A double-acting piston needs one seal that holds air from either side. Take the middle of its groove as datum.
- Groove: 12 mm floor, 2.7 mm wide, with side walls up to 15.6 mm. One wall is a separate part, so the seal slides on along the axis before the groove is closed.
- Bore: 16 mm, anodised aluminium, greased. It is entered through a 30° lead-in that is 17.0 mm wide at the mouth.
- Stroke 25 mm, up to 500 mm/s.
- 1.5 to 10 bar, on one side at a time. Drag matters at 1.5 bar, where the piston pulls with only 22.6 N.
- -20 to +80 °C; 10,000 a year.

An O-ring must be squeezed to seal, and that drags even at 1.5 bar. Two thin lips back to back, one for each chamber, yield more easily and let the pressure do most of the pressing. They are moulded in TPU, 85 Shore A.

The lips are 0.55 mm thick and 16.4 mm across when free: 0.2 mm of squeeze a side, and still narrower than the bore's mouth. Bevelled ends lead them in. Over the lips the seal is 2.3 mm wide, against 2.5 mm at the root, so that air can get behind a lip beside the groove's wall.

The root's bore is 11.9 mm and grips the 12 mm floor lightly. Between the lips a waist stays 0.4 mm clear of the bore and holds grease. The mould parts there, and the feed is on the side of the root, so neither lip carries flash or a gate scar.

CAD program (CadQuery, mm):

```python
"""Piston seal. Two thin lips back to back, one for each chamber, on a web and a root band; z = 0 is the middle."""

import cadquery as cq

BORE = 16
PISTON_GROOVE_D = 12
LIP_SQUEEZE = 0.2
LIP_T = 0.55  # measured radially
LIP_BEVEL = 0.2  # leads the lip's end into the bore
PISTON_SEAL_W = 2.5
PISTON_SEAL_LIPS_W = 2.3  # narrower than the root, so that the air gets behind a lip
PISTON_SEAL_ROOT = 0.6
PISTON_SEAL_STRETCH = 0.05  # of the root, a side
PISTON_SEAL_WEB = 0.6
PISTON_SEAL_WAIST = 0.4  # clear of the bore, and as wide; it holds grease
CUP_DRAFT = 0.1


def turned(outline):
    """The solid of revolution about Z of an outline of (radius, z) points."""
    return cq.Workplane("XZ").polyline(outline).close().revolve(360, (0, 0), (0, 1))


root, tip, waist = PISTON_GROOVE_D / 2 - PISTON_SEAL_STRETCH, BORE / 2 + LIP_SQUEEZE, BORE / 2 - PISTON_SEAL_WAIST
side, end, web, band = PISTON_SEAL_W / 2, PISTON_SEAL_LIPS_W / 2, PISTON_SEAL_WEB / 2, root + PISTON_SEAL_ROOT
half = [(root, side), (band, side), (band + CUP_DRAFT, web), (waist - LIP_T, web), (tip - LIP_T, end),
        (tip - LIP_BEVEL, end), (tip, end - LIP_BEVEL), (waist, PISTON_SEAL_WAIST / 2)]

result = turned(half + [(r, -z) for r, z in reversed(half)])
```
